We need the innermost drive shaft of a robot's forearm, 200 a year, carrying 27 N m at peak and 2,430 rpm at most inside a tube of 29 mm bore. Zero is the rear face of its front ball bearing, 20 × 42 × 12 mm, which locates the shaft both ways. Ahead of the bearing a mitre gear with a 20 mm bore fills 12 to 35.5 mm, and has to be clamped against it from the front. Just behind zero sits a collar 14 mm long, fixed by a 5 mm cross pin. Steady bearings of 20 mm bore stand 581 and 1,166 mm back, and a spur gear's 20 mm bore spans 1,752 to 1,805 mm back. Both gears take 6 mm keys. The steadies and the spur gear go on from the rear, and the steadies are bonded to the shaft in their places.

All the bores are 20 mm, so this is a bar of one nominal size, 1,839 mm long, and only its fits differ. Between supports some 586 mm apart, such a bar whirls near 7,000 rpm if the steadies are stiff. That leaves room for softer ones above 2,430.

The front 35 mm is ground to 20.01 mm, for a light press in bearing and mitre gear. The rest is ground to 19.96, so that steadies and spur gear slide along it.

The nose ends 0.5 mm inside the mitre gear, and an M6 thread in it takes a screw and washer that clamp gear and bearing against the collar. A 5 mm cross hole 7 mm behind the bearing takes the collar's pin. Keyways 3.5 mm deep fit a 16 mm key in front and a 40 mm key at the rear.

Torque stress is only 17 MPa in the plain bar, so C45 will do.

The part in CadQuery (millimetres):

```python
"""Twist shaft. z runs forward along it from the elbow; the brief's zero, the rear face of the front bearing, is at z = 1686."""

import math
import cadquery as cq

FOREARM_LENGTH = 1740  # elbow to the wrist centre
GRIP = 0.01  # the interference of a bearing ring, on the radius; half of it on the 20 mm shafts, twice for taper roller cups
PITCH = {3: 0.5, 4: 0.7, 5: 0.8, 6: 1, 8: 1.25, 10: 1.5, 12: 1.75, 16: 2, 20: 2.5, 24: 3}

CASE_REAR = -135
CASE_WALL = 26
TWIST_BEARING = (35, 55, 10)  # 6907
TWIST_KEY, SMALL_KEY = (6, 6, 40, 3.5), (6, 6, 16, 3.5)  # DIN 6885 A: width, height, length, sunk


def key_place(shaft, sunk, middle):
    """Where a key lies in a shaft along z."""
    return cq.Plane(origin=(shaft / 2 - sunk, 0, middle), xDir=(0, 0, 1), normal=(1, 0, 0))


def shaft_keyway(shaft, key, middle):
    width, height, length, sunk = key
    return cq.Workplane(key_place(shaft, sunk, middle)).slot2D(length, width).extrude(height)


TWIST_BAR = 20
SMALL_BEARING = (20, 42, 12)
MITRE_BACK = 42  # from a small mitre gear's apex to its back, and to the 6004 behind it
CASE_FLOOR = CASE_REAR + CASE_WALL
TWIST_END = CASE_FLOOR - TWIST_BEARING[2]
SHAFT_LEAD = 0.4
TWIST_NOSE, TWIST_SHOULDER = FOREARM_LENGTH - 19, FOREARM_LENGTH - MITRE_BACK - SMALL_BEARING[2]
SHAFT_COLLAR_D, SHAFT_COLLAR_WIDTH, COLLAR_PIN = 26, 14, (5, 24)
SCREW, THREAD = 6, 14

start = TWIST_END + 1
body, seat = (TWIST_BAR - 0.04) / 2, (TWIST_BAR + GRIP) / 2

part = (
    cq.Workplane("XZ")
    .polyline([
        (0, start),
        (body, start),
        (body, TWIST_SHOULDER),
        (seat, TWIST_SHOULDER),
        (seat, TWIST_NOSE),
        (0, TWIST_NOSE),
    ])
    .close()
    .revolve(360, (0, 0), (0, 1))
    .faces("<Z or >Z")
    .edges()
    .chamfer(SHAFT_LEAD)
)

# tapped hole in the nose
part = (
    part.faces(">Z")
    .workplane(origin=(0, 0, TWIST_NOSE))
    .hole(SCREW - PITCH[SCREW], THREAD + math.ceil(2 * PITCH[SCREW]))
    .faces(">Z")
    .workplane(origin=(0, 0, TWIST_NOSE))
    .hole(SCREW, THREAD)
)

# collar pin hole
part = part.cut(
    cq.Workplane("XZ", origin=(0, 0, TWIST_SHOULDER - SHAFT_COLLAR_WIDTH / 2))
    .circle(COLLAR_PIN[0] / 2)
    .extrude(SHAFT_COLLAR_D / 2, both=True)
)

for key, middle in [(TWIST_KEY, -94), (SMALL_KEY, FOREARM_LENGTH - 31)]:
    part = part.cut(shaft_keyway(TWIST_BAR, key, middle))

result = part
```
